The sheet skirts round a mobile robot's base end at the top in a level ledge. People kick them and carts run into them. This part supports the ledge from the base plate at ten places; at two of these it also carries a laser scanner.

Interfaces, in mm from the base plate's top and the part's middle:
- Base plate, 7.94 thick: two 5.5 holes for M5 screws from below, at ±24.
- Ledge: its underside is 86.5 up, with two 4.5 holes for M4 screws at ±24, in line with those below.
- Scanner, 0.8 kg: its flat back has four M5 threads, 11 deep, at ±12 and at heights 44 and 68. The lower screws are 8 behind this back.
- Room: the plate ends 21 behind the scanner's back, where a caster swings.

Load: 500 N inward at the ledge. One design must serve all places. Yearly need: 300.

One block serves all ten places, so it carries the scanner's holes everywhere, even where they stay empty. That costs four drilled holes and saves a second part.

It is sawn from 70 × 16 mm 6061-T6 flat bar, so only the two ends need facing, to 86.5 mm. The 16 mm thickness puts the M5 and M4 threads in the middle of the bar, 8 mm behind the scanner's back, and stays inside the 21 mm before the caster's opening. The 70 mm width leaves 11 mm beyond the screws' axes.

A 500 N kick at the ledge bends the foot with 43 N m, about 15 MPa. The two lower screws feel it more: with 8 mm of lever to the block's edge, each is pulled with about 2.7 kN, which an M5 holds. Four 5.5 mm cross holes let the scanner's screws pass from behind into its own threads.

CAD program (CadQuery, mm):

```python
"""Skirt block. Stands on the base plate, holds a skirt's ledge against a kick and, on two corners, carries a scanner.
Heights count from the floor, with the base plate's top at z = 40; y points into the robot, with the scanner's back at y = 85."""

import cadquery as cq

T_COVER = 1.52
SKIRT_LOW = 40
SLOT_LOW = 128
SCANNER_IN = 45
SCANNER_BODY = 80
BLOCK, BLOCK_SCREW_X, SCANNER_SCREW_X, SCANNER_SCREW_Z = (70, 16), 24, 12, (84, 108)
PITCH = {3: 0.5, 4: 0.7, 5: 0.8, 6: 1, 8: 1.25, 16: 2}
BLIND = {3: 9, 4: 11, 5: 11, 6: 10, 8: 20}
CLEAR = {3: 3.4, 4: 4.5, 5: 5.5, 6: 6.6, 8: 9}
BLOCK_IN, LEDGE_LOW = SCANNER_IN + SCANNER_BODY / 2, SLOT_LOW - T_COVER
BOTH = (1, -1)

BLOCK_SCREWS = [(s * BLOCK_SCREW_X, 0) for s in BOTH]
SCANNER_SCREWS = [(s * SCANNER_SCREW_X, z) for s in BOTH for z in SCANNER_SCREW_Z]


def tapped(body, face, places, m):
    """Blind threads, drilled three pitches deeper."""
    drill = round(m - PITCH[m] + 0.01, 1)
    for d, depth in ((m, BLIND[m]), (drill, BLIND[m] + 3 * PITCH[m])):
        body = body.faces(face).workplane(centerOption="CenterOfBoundBox").pushPoints(places).hole(d, depth)
    return body


stand = cq.Workplane("XY", origin=(0, BLOCK_IN + BLOCK[1] / 2, SKIRT_LOW)).box(
    BLOCK[0], BLOCK[1], LEDGE_LOW - SKIRT_LOW, centered=(True, True, False)
)
stand = tapped(stand, "<Z", BLOCK_SCREWS, 5)
stand = tapped(stand, ">Z", BLOCK_SCREWS, 4)
stand = stand.faces(">Y").workplane(origin=(0, 0, 0)).pushPoints(SCANNER_SCREWS).hole(CLEAR[5])

result = stand
```
